The back of a servomotor needs a cover that comes off for the resolver plugs, and a smaller opening for turning the shaft by hand. Datum is the joint face, z rearward.

It closes a housing 155 mm across flats with folded-in corners, whose gasket lies in the housing's own groove. That housing has M4 threads at (30, 69) and each quarter turn for M4 x 10 screws that should enter 6.5 mm. Its inside offers rounded corners to centre on, 60.37 mm from the axis, at 69° and each quarter turn. M5 screw heads lie below the joint at (-30, 69) and quarter turns.

The turning shaft ends in a 13 mm hexagon at z = 24.5. A screwed cap closes the opening: M25 x 1.5, reaching 11.5 mm in, with a 24 x 2 O-ring on a 24.6 mm collar under its head. Keep to IP64. 6,000 a year.

The lid is a die casting in A380, turned only at its joint face, lugs and neck. The crown rises from 9 mm at the rim to 15.5 mm with a 4 mm wall, so leads have room beneath it.

Four lugs, turned to 120.4 mm across, drop 2.5 mm into the housing and meet its rounded corners with about 0.2 mm of play.

The neck ends at z = 28.5, 4 mm beyond the shaft, so the cap's floor can stay clear of it. Its M25 x 1.5 thread also lets a 13 mm socket through to the hexagon. A seat 30 mm across and 1.5 mm deep squeezes the 2 mm O-ring by 0.5 mm.

The M4 heads sit in recesses whose floor is at 3.5 mm, which gives the 6.5 mm of thread asked for. Hollows in the joint face lighten the thick places beside the screws.

The model, in CadQuery:

```python
"""Lid."""

import math
import cadquery as cq

ARM_R = 5
STOCK = 0.5
DRAFT = 1
SHALLOW_DRAFT = 4
BLEND = 1.5
ROOT_R = 0.6
LEAD_IN = 0.5
LUG_H = 3.7  # how far the dome's section reaches below the joint face; the lid's own lugs are PILOT_H high
PAD_D = 170
PILOT_H = 2.5
COVER_L = 35.5
COVER_HALF = 77.5
COVER_ARM = 35
COVER_WAIST = 50.5
COVER_WALL = 5.6
COVER_WINDOW = (18.5, 56.5)
COVER_SCREW_POCKET = [(-23.5, 61.6, 2), (-23.5, 74.3, 3.5), (-33.7, 74.3, 3.5), (-40.5, 61.6, 2)]
LID_RIM = 9
LID_CROWN = 15.5
LID_WALL = 4
LID_SCREW = (30, 69)
LID_SEAT_Z = 3.5
LID_POCKET_D = 8.5
LID_POCKET_L = 8
LID_HOLLOW = (37, 63)
LID_HOLLOW_D = 3.5
LID_HOLLOW_Z = 6
LID_PILOT_D = 120.4
LID_STEP = 6
LID_LUG_ANGLE = 69
NECK_D = 34
NECK_Z = 28.5
NECK_EDGE = 0.7
CAP_THREAD = (25, 1.5, 11.5)  # M25 x 1.5
CAP_RING_SEAT = (30, 1.5)  # diameter and depth
LID_SCREW_SIZE = (4, 10)
CLEARANCE = {3: 3.4, 4: 4.5, 5: 5.5, 6: 6.6}


def tan(degrees):
    return math.tan(math.radians(degrees))


def turned(point, degrees):
    c, s = math.cos(math.radians(degrees)), math.sin(math.radians(degrees))
    return (point[0] * c - point[1] * s, point[0] * s + point[1] * c, *point[2:])


def four(*points):
    """The points, repeated at each quarter turn."""
    return [turned(p, a) for a in (0, 90, 180, 270) for p in points]


def inset(corners, by):
    """The outline moved inward."""
    moved = []
    for before, (x, y, r), after in zip([corners[-1], *corners], corners, [*corners[1:], corners[0]]):
        a = cq.Vector(x - before[0], y - before[1]).normalized()
        b = cq.Vector(after[0] - x, after[1] - y).normalized()
        shift = cq.Vector(-a.y - b.y, a.x + b.x) * (by / (1 + a.dot(b)))
        moved.append((x + shift.x, y + shift.y, r and max(r - math.copysign(1, a.cross(b).z) * by, 0)))
    return moved


def profile(corners, z=0):
    """The edges of an outline with rounded corners, in order."""
    arcs = []
    for before, (x, y, r), after in zip([corners[-1], *corners], corners, [*corners[1:], corners[0]]):
        corner = cq.Vector(x, y, z)
        a = cq.Vector(x - before[0], y - before[1]).normalized()
        b = cq.Vector(after[0] - x, after[1] - y).normalized()
        half = a.getAngle(b) / 2
        setback = r * math.tan(half)
        middle = corner + (b - a).normalized() * (r / math.cos(half) - r)
        arcs.append((corner - a * setback, middle, corner + b * setback))
    edges = []
    for (start, middle, end), after in zip(arcs, [*arcs[1:], arcs[0]]):
        if (end - start).Length > 1e-6:
            edges.append(cq.Edge.makeThreePointArc(start, middle, end))
        if (after[0] - end).Length > 1e-6:
            edges.append(cq.Edge.makeLine(end, after[0]))
    return edges


def drafted_side(a, b):
    """The plane or cone between an edge of the outline and the same edge at the narrow end."""
    if a.geomType() == "LINE":
        corners = [a.startPoint(), a.endPoint(), b.endPoint(), b.startPoint()]
        return cq.Face.makeFromWires(cq.Wire.makePolygon(corners, close=True))
    center = a.arcCenter()
    section = cq.Wire.makePolygon([center, a.startPoint(), b.startPoint(), b.arcCenter()], close=True)
    sector = cq.Solid.revolve(
        cq.Face.makeFromWires(section), math.degrees(a.Length() / a.radius()), center, center + a.normal()
    )
    return next(face for face in sector.Faces() if face.geomType() == "CONE")


def drafted(corners, start, end, angle, end_r=0):
    """A prism that narrows from start to end, where its edges may be rounded."""
    wide = profile(corners, start)
    narrow = profile(inset(corners, abs(end - start) * tan(angle)), end)
    faces = [cq.Face.makeFromWires(cq.Wire.assembleEdges(edges)) for edges in (wide, narrow)]
    faces += [drafted_side(a, b) for a, b in zip(wide, narrow)]
    prism = cq.Workplane(obj=cq.Solid.makeSolid(cq.Shell.makeShell(faces))).clean()
    if end_r:
        prism = prism.faces(">Z" if end > start else "<Z").edges().fillet(end_r)
    return prism


def revolved(*points):
    """A section revolved about z: corners (diameter, z), or (diameter, z, radius) where they are rounded."""
    edges = profile([(d / 2, z, sum(radius)) for d, z, *radius in points])
    section = cq.Sketch().face(cq.Wire.assembleEdges(edges))
    return cq.Workplane("XZ").placeSketch(section).revolve(360, (0, 0, 0), (0, 1, 0))


def cored_hole(d, start, end, angle, tip_r=0):
    """The room of a core pin that is d across at its tip, the end."""
    return revolved((0, start), (d + 2 * abs(end - start) * tan(angle), start), (d, end, tip_r), (0, end))


COVER = four((COVER_HALF, COVER_ARM, ARM_R), (COVER_WAIST, COVER_WAIST, 3), (COVER_ARM, COVER_HALF, ARM_R))


def cover_room(step=0):
    """The inside of resolver housing and lid: it passes inside the eight screws. In the lid one corner of each arm steps inward."""
    (flat, _, _), (waist, _, _) = inset(COVER, COVER_WALL)[:2]
    window, boss = COVER_WINDOW
    slope = waist - (boss - waist) * (COVER_WAIST - COVER_ARM) / (COVER_HALF - COVER_WAIST)
    half = [(flat, window, 1.5), (boss, window, 5), (boss, slope, 4)]
    stepped = [half[0], (boss - step, window - 1, 2), (boss - step, window + 9, 2), (boss, window + 13, 2.5), half[2]] if step else half
    return four(*half, (waist, waist, 9), *[(y, x, r) for x, y, r in reversed(stepped)])


def dome(crown):
    """All that lies under the lid's crown."""
    reach = math.hypot(COVER_HALF, COVER_ARM) + 1
    rim = crown - LID_CROWN + LID_RIM
    return (
        cq.Workplane("XZ")
        .moveTo(NECK_D / 2 - 1, crown)
        .threePointArc((reach / 2, crown - (crown - rim) / 4), (reach, rim))
        .lineTo(reach, -LUG_H)
        .lineTo(0, -LUG_H)
        .lineTo(0, crown)
        .close()
        .revolve(360, (0, 0, 0), (0, 1, 0))
    )


def crown_rim(body):
    """The edges where a domed crown meets the walls."""
    return body.edges().filter(
        lambda edge: all(end.z > 0 and end.Length > NECK_D for end in (edge.startPoint(), edge.endPoint()))
    )


def lid_casting():
    casting = drafted(inset(COVER, COVER_L * tan(DRAFT)), -STOCK, LID_CROWN + 1 - STOCK, 2)
    casting = crown_rim(casting.intersect(dome(LID_CROWN))).fillet(BLEND)
    neck_foot = NECK_D + 2 * (NECK_Z - LID_CROWN) * tan(DRAFT)
    casting = casting.union(
        revolved((0, LID_CROWN - 1), (neck_foot + 4, LID_CROWN - 1), (neck_foot, LID_CROWN + 1), (NECK_D, NECK_Z + STOCK),
                 (0, NECK_Z + STOCK))
    )
    # Inside, and four pilot lugs
    room = drafted(cover_room(LID_STEP), -STOCK, LID_CROWN, 3).intersect(dome(LID_CROWN - LID_WALL))
    casting = casting.cut(crown_rim(room).fillet(ROOT_R))
    lug_x = LID_PILOT_D / 2 - 3.2
    lug = [(lug_x, -3, 1), (lug_x + 4, -3, 1), (lug_x + 4, 3, 1), (lug_x, 3, 1)]
    for angle in (0, 90, 180, 270):
        casting = casting.union(drafted([turned(c, LID_LUG_ANGLE + angle) for c in lug], -STOCK, -PILOT_H, SHALLOW_DRAFT))
    # Cored holes
    bore = CAP_THREAD[0] - CAP_THREAD[1] - 2 * STOCK
    run_out = NECK_Z - CAP_THREAD[2] - 1
    casting = casting.cut(
        revolved((0, 0), (CAP_THREAD[0] + 2.5, 0), (CAP_THREAD[0] + 0.5, run_out, ROOT_R), (bore, run_out),
                 (bore - 1.2, NECK_Z + STOCK), (0, NECK_Z + STOCK))
    )
    pocket_r = LID_POCKET_D / 2 + (LID_CROWN - LID_SEAT_Z) * tan(3)
    outer = math.hypot(*LID_SCREW) + pocket_r
    inner = math.hypot(*LID_SCREW) - LID_POCKET_L - pocket_r
    recess = [(inner, -pocket_r, pocket_r), (outer, -pocket_r, pocket_r), (outer, pocket_r, pocket_r), (inner, pocket_r, pocket_r)]
    screw_angle = math.degrees(math.atan2(LID_SCREW[1], LID_SCREW[0]))
    for angle in (0, 90, 180, 270):
        casting = casting.cut(drafted([turned(c, screw_angle + angle) for c in recess], LID_CROWN, LID_SEAT_Z, 3, ROOT_R))
    for angle in (0, 90, 180, 270):
        casting = casting.cut(
            drafted([turned(c, angle) for c in COVER_SCREW_POCKET], -STOCK, LID_HOLLOW_Z, SHALLOW_DRAFT, ROOT_R)
        )
    hollow = cored_hole(LID_HOLLOW_D, -STOCK, LID_HOLLOW_Z, SHALLOW_DRAFT, ROOT_R)
    for x, y in four(LID_HOLLOW):
        casting = casting.cut(hollow.translate((x, y, 0)))
    screw_hole = cored_hole(CLEARANCE[LID_SCREW_SIZE[0]], -STOCK, LID_SEAT_Z, SHALLOW_DRAFT)
    for x, y in four(LID_SCREW):
        casting = casting.cut(screw_hole.translate((x, y, 0)))
    return casting


seat, depth = CAP_RING_SEAT
lid = lid_casting()
# Joint face and pilot lugs
lid = lid.cut(
    revolved((PAD_D + 4, 0), (LID_PILOT_D, 0), (LID_PILOT_D, LEAD_IN - PILOT_H), (LID_PILOT_D - 2 * LEAD_IN, -PILOT_H),
             (PAD_D + 4, -PILOT_H))
)
# Neck: face, edge, O-ring seat and thread
lid = lid.cut(
    revolved((0, LID_CROWN), (CAP_THREAD[0], LID_CROWN), (CAP_THREAD[0], NECK_Z - depth), (seat, NECK_Z - depth),
             (seat, NECK_Z),
             (NECK_D - 2 * NECK_EDGE, NECK_Z), (NECK_D + 2, NECK_Z - NECK_EDGE - 1), (NECK_D + 2, NECK_Z + 1),
             (0, NECK_Z + 1))
)

result = lid
```
